The gear that rolls a camera head is pressed onto its spindle by a disc spring, so that it slips if the head is forced. This small part holds the spring down and passes the spindle nut's clamping force on to the spindle.

Datum: a step on the spindle, from 18 mm down to 15 mm diameter.

- Disc spring: 18.3 mm bore, 35.5 outside. Its inner edge must be held level with the step, where it pushes with 830 N.
- Bearing: a shim of 19 mm outside diameter begins 5.6 mm from the step, followed by a bearing inner ring 19.2 mm across. The outer ring must not be touched.
- A plate that does not turn with the spindle surrounds the part from 1.6 mm past the step, with a 24 mm hole.

It runs in a dry, gas-filled head with a little grease. 100 a year.

One face has two jobs: it seats on the spindle's step and holds the spring's inner edge. The step therefore sets the spring's height, and tightening the nut harder does not change the slip torque.

I turn it from 303 bar, which cuts cleanly and does not rust. The bore is 15.1 mm, an easy slide on the spindle, and the length is 5.6 mm.

The spring end is a flange of 22 mm. It reaches 1.85 mm beyond the spring's bore all round and still turns freely in the plate's 24 mm hole. The flange is 2 mm thick, then a cone brings it down to a 19 mm sleeve, so the other end bears on the shim and inner ring only.

The nut may press harder than the spring's 830 N, but even 5 kN on the sleeve's 104 mm² would be 48 MPa, so strength does not decide anything here.

CAD program (build123d, mm):

```python
"""Clutch collar. The nut draws it against the spindle's step, which sets the spring's height."""

from build123d import *

BEARINGS = {688: (8, 10.6, 16, 5), 6000: (10, 15.1, 26, 8), 6002: (15, 20.4, 32, 9), 6801: (12, 14.9, 21, 5), 6805: (25, 28.8, 37, 7), 6902: (15, 19.2, 28, 7), 7901: (12, 18.4, 24, 6)}
SHIM_T = 0.5
FRONT_BEARING = -16
ROLL_GEAR_AT = -1.7
CLUTCH_H = 1.2


def outline(*corners):
    """A polygon; a third number at a corner is its radius."""
    with BuildSketch() as s:
        with BuildLine():
            Polyline([c[:2] for c in corners], close=True)
        make_face()
        for u, v, r in (c for c in corners if len(c) == 3):
            fillet(s.vertices().sort_by_distance((u, v, 0))[0], r)
    return s.sketch


def turn(*profile, mode=Mode.ADD):
    """Revolves a profile of (radius, z) about z."""
    revolve(Plane.XZ * outline(*profile), Axis.Z, mode=mode)


length = ROLL_GEAR_AT - CLUTCH_H - FRONT_BEARING - BEARINGS[6902][3] - SHIM_T
with BuildPart() as p:
    turn((7.55, 0), (11, 0), (11, -2), (9.5, -3.5), (9.5, -length), (7.55, -length))

result = p.part
```
